- Joins a robot's wrist to the lower end of its vertical arm.
- Datum: the arm's middle line, shared by both neighbours.
- Above: an aluminium tube, 80 x 150 mm, with walls of 12 mm on the wide faces and 9 mm on the narrow ones.
- Below: an air cylinder, 113.5 mm square and 142 mm long, with 8.5 mm through holes on an 89 mm square. Long screws through them also hold the wrist housing underneath.
- Wrist housing and cylinder are offered up from below as one unit, and must come off without being taken apart.
- Worst load: 20 kN downward, when a falling arm is caught. About 13 kN of it comes from the 50 kg that the robot carries, whose centre may lie 238 mm from the datum, square to the tube's wide faces.
- 40 robots a year, one each.

The cylinder's screws lie outside the tube's walls, and the tube's corners lie outside the cylinder. A plain plate can therefore take one set of screws from each side. It is milled from 6061, 116 x 150 x 18 mm.

Four M8 screws go down through the cylinder. Their heads sink 12 mm into the top, so the tube seats over them. Four M8 x 30 screws of class 12.9 go up into the tube's corners, on 68 x 128 mm. Their heads sit in counterbores 9 mm deep and just clear the cylinder, so a key reaches them from the side with the cylinder in place.

With the load centred, a caught fall puts 5 kN on each screw. Between the two patterns, 19.5 mm apart, that bends the plate with 195 N m, about 42 MPa at the line of the cylinder's screws.

With the load 238 mm out, the foot tips about the tube's far edge, 40 mm beyond the datum: 13 kN x 278 mm + 7 kN x 40 mm = 3.9 kN m. The two tube screws on the load's side, 74 mm from that edge, then take 26 kN each. M6 would break at 24.5 kN even in class 12.9, so they are M8 of that class, good for 35 kN. This takes the wrist as rigid. Its air cylinder gives way at about 160 N m, but the load then swings down to a stop, and the blow there isn't known, so the foot must hold the full 3.9 kN m. The screws reach 21 mm into the tube, whose designer is asked for four M8 threads, 24 mm deep, on the same centres. Their heads clear the cylinder by only 0.75 mm, which the play in its screw holes can use up, so the cylinder must be centred on the plate before its screws are tightened. The cylinder's screws, at 21 kN each, must be of class 12.9 too. The plate can stay 18 mm thick: even if only the half on the load's side bends, it sees about 220 MPa, and 6061-T6 yields at 240 MPa.

The part in FreeCAD (millimetres):

```python
"""Arm foot."""

import FreeCAD as App
import Part
from FreeCAD import Vector

Z = Vector(0, 0, 1)
SIDES = (-1, 1)


def grid(across, along, z=0, x=0, y=0):
    return [Vector(x + i * across / 2, y + j * along / 2, z) for i in SIDES for j in SIDES]


CLEAR = {3: 3.4, 4: 4.5, 5: 5.5, 6: 6.6, 8: 9, 10: 11, 12: 13.5, 20: 22}
COUNTERBORE = {3: 6.5, 4: 8, 5: 9.5, 6: 11, 8: 15, 10: 18, 12: 20}

STAGE_W, STAGE_D, STAGE_R, STAGE_WALLS = 80, 150, 4, (12, 9)
CAP_HOLES = (STAGE_W - STAGE_WALLS[0], 128)
CYLINDER_HOLES = 89
ARM_FOOT_T, ARM_FOOT_W = 18, 116
ARM_FOOT_SCREWS = grid(*CAP_HOLES, 9)  # class 12.9: a caught fall can put 26 kN on each
CYLINDER_SCREWS = grid(CYLINDER_HOLES, CYLINDER_HOLES, 6)


def clearance(seats, d, out, depth, sink):
    """Clearance holes under the heads; sink is how far a counterbore rises above them."""
    holes = []
    for seat in seats:
        holes.append(Part.makeCylinder(CLEAR[d] / 2, depth, seat, -out))
        holes.append(Part.makeCylinder(COUNTERBORE[d] / 2, sink, seat, out))
    return holes


foot = Part.makeBox(ARM_FOOT_W, STAGE_D, ARM_FOOT_T, Vector(-ARM_FOOT_W / 2, -STAGE_D / 2, 0))
foot = foot.makeFillet(STAGE_R, [e for e in foot.Edges if e.BoundBox.ZLength > ARM_FOOT_T / 2])
foot = foot.cut(
    clearance(ARM_FOOT_SCREWS, 8, -Z, ARM_FOOT_T, ARM_FOOT_T)
    + clearance(CYLINDER_SCREWS, 8, Z, ARM_FOOT_T, ARM_FOOT_T)
)

result = foot
Part.show(result)
```
